This frame finishes the front of a panel instrument: it hides the edge of a 92 to 92.8 mm square hole, stops on the panel and surrounds the display face. Measured from the panel's face, the 91 mm square case reaches 4.5 mm forward into the frame, the 80 mm square display face (corners cut by 3 mm) lies 2 mm forward, and a carrier plate with four 2.6 mm holes on an 83 mm square lies 1.25 mm behind; a steel lip of the case, 64 mm wide and 1 mm thick, lies level with the panel's face and reaches 48.9 mm below the centre. The frame may be 110 mm square and 10 mm proud, its top edge is pressed on the panel with 80 N, and 500 a year are needed.

With the case pushed to one side of the largest hole, the hole's edge lies 47.3 mm from the frame's centre. A 98 mm frame still covers it by 1.7 mm.

I mould it in flame-retardant ABS, 8 mm deep. The back is hollowed to follow the sloping recess, so most walls stay near 2 to 2.5 mm and sink marks are avoided. The wall thins to 1.5 mm at the foot of the small step in the front, and to 1.1 mm over the ends of the screw pilots. Outer faces have 2° of draft, inner ones 1°, and nothing undercuts.

The recess narrows to a 76 mm opening, which overlaps the display face by 2 mm a side and stops 0.4 mm in front of it. Sixteen ribs in the skirt locate the case with 0.35 mm play.

Four 4.8 mm bosses reach back to the carrier plate, with pilots for 2.2 mm tapping screws; these hold the 80 N. A notch 68 mm wide and 1.3 mm deep clears the steel lip, so lip and frame meet the panel together.

CAD program (FreeCAD, mm):

```python
"""Bezel. Its back, which stops on the panel, is z = 0."""

import math

import FreeCAD as App
import Part
from FreeCAD import Vector

CASE = 91
SHEET = 1
STOP_W, STOP_H, STOP_PLAY = 64, 4.4, 0.3  # the case's steel lip bears on the panel too; the bezel's top edge takes 80 N
RELIEF = 2
BEZEL, BEZEL_T, BEZEL_R, BEZEL_EDGE, DRAFT = 98, 8, 3, 1.2, 2
STEP, STEP_T, SLOPE, OPENING, RECESS = 88, 1, 85, 76, 6
BEZEL_WALL, SKIRT, SEAT = 2.5, 2.2, 81
RIB, RIB_PITCH, SHELL_PLAY = 1.2, 25, 0.35  # ribs in the skirt locate the case
BOSS_PITCH = 83
BOSS_D = 4.8
PILOT = 1.75
PILOT_DEPTH = 5.5
FILM = 0.25
FILTER_T = 3
FACE_PLAY = 0.4
MID, HALF = BEZEL / 2, CASE / 2
STOP_NOTCH = (STOP_W + 2 * RELIEF, 2 * STOP_H, SHEET + STOP_PLAY)
PLATE_Y = RECESS + FILM + FILTER_T


def corners(pitch, y=0):
    return [(i * pitch[0] / 2, y + j * pitch[1] / 2) for j in (-1, 1) for i in (-1, 1)]


def rectangle(x0, x1, y0, y1, z):
    return Part.makePolygon([Vector(x0, y0, z), Vector(x1, y0, z), Vector(x1, y1, z), Vector(x0, y1, z), Vector(x0, y0, z)])


def square(size, z):
    return rectangle(-size / 2, size / 2, -size / 2, size / 2, z)


def rounded_square(size, radius, z):
    a = size / 2
    b = a - radius
    c = b + radius * math.sqrt(0.5)
    edges = []
    for i in range(4):
        turn = App.Rotation(Vector(0, 0, 1), 90 * i)
        p1, p2, p3, p4 = [turn.multVec(Vector(x, y, z)) for x, y in ((a, -b), (a, b), (c, c), (b, a))]
        edges += [Part.LineSegment(p1, p2).toShape(), Part.Arc(p2, p3, p4).toShape()]
    return Part.Wire(edges)


def tapered_block(size, radius, z, height, taper):
    """Rounded square block from z, narrowing along its height (down if negative)."""
    inset = abs(height) * math.tan(math.radians(taper))
    return Part.makeLoft([rounded_square(size, radius, z), rounded_square(size - 2 * inset, radius - inset, z + height)], True, True)


def edges_at(shape, z):
    return [e for e in shape.Edges if abs(e.CenterOfMass.z - z) < 1e-4]


BOSSES = corners((BOSS_PITCH, BOSS_PITCH))

seat, roof, boss = BEZEL_T - RECESS + FACE_PLAY, BEZEL_T - BEZEL_WALL, BEZEL_T - PLATE_Y

hollow = tapered_block(BEZEL - 2 * SKIRT, 1, 0, roof, 1)
hollow = hollow.cut(Part.makeLoft([square(SEAT, seat), square(STEP, roof)], True, True))
hollow = hollow.makeFillet(0.6, edges_at(hollow, roof))

x0, x1 = HALF + SHELL_PLAY, HALF + SHELL_PLAY + SKIRT
inset = roof * math.tan(math.radians(1))
rib = Part.makeLoft([
    rectangle(x0 + inset, x1 - inset, -RIB / 2 + inset, RIB / 2 - inset, 0),
    rectangle(x0, x1, -RIB / 2, RIB / 2, roof),
], True, True)
ribs = [
    rib.translated(Vector(0, (i - 1.5) * RIB_PITCH, 0)).rotated(Vector(0, 0, 0), Vector(0, 0, 1), angle)
    for angle in (0, 90, 180, 270)
    for i in range(4)
]
hollow = hollow.cut(ribs)
hollow = hollow.cut([Part.makeCone(BOSS_D / 2, BOSS_D / 2 + 0.1, roof, Vector(x, y, 0)) for x, y in BOSSES])

p = tapered_block(BEZEL, BEZEL_R, 0, BEZEL_T, DRAFT)
p = p.makeFillet(BEZEL_EDGE, edges_at(p, BEZEL_T))
p = p.cut(tapered_block(STEP, 1, BEZEL_T, -STEP_T, 10))
window = [square(size, z) for size, z in ((SLOPE, BEZEL_T - STEP_T), (OPENING + 0.2, seat + 0.6), (OPENING, seat))]
p = p.cut(Part.makeLoft(window, True, True))
p = p.makeFillet(2.5, [e for e in edges_at(p, BEZEL_T - STEP_T) if abs(e.Length - SLOPE) < 0.01])
p = p.cut(hollow)
p = p.cut(Part.makeBox(*STOP_NOTCH, Vector(-STOP_NOTCH[0] / 2, -MID - STOP_NOTCH[1] / 2, 0)))
p = p.multiFuse([Part.makeCone(BOSS_D / 2 - 0.03, BOSS_D / 2, -boss, Vector(x, y, boss)) for x, y in BOSSES]).removeSplitter()
p = p.cut([Part.makeCone(PILOT / 2 + 0.05, PILOT / 2, PILOT_DEPTH, Vector(x, y, boss)) for x, y in BOSSES])

result = p
Part.show(result)
```
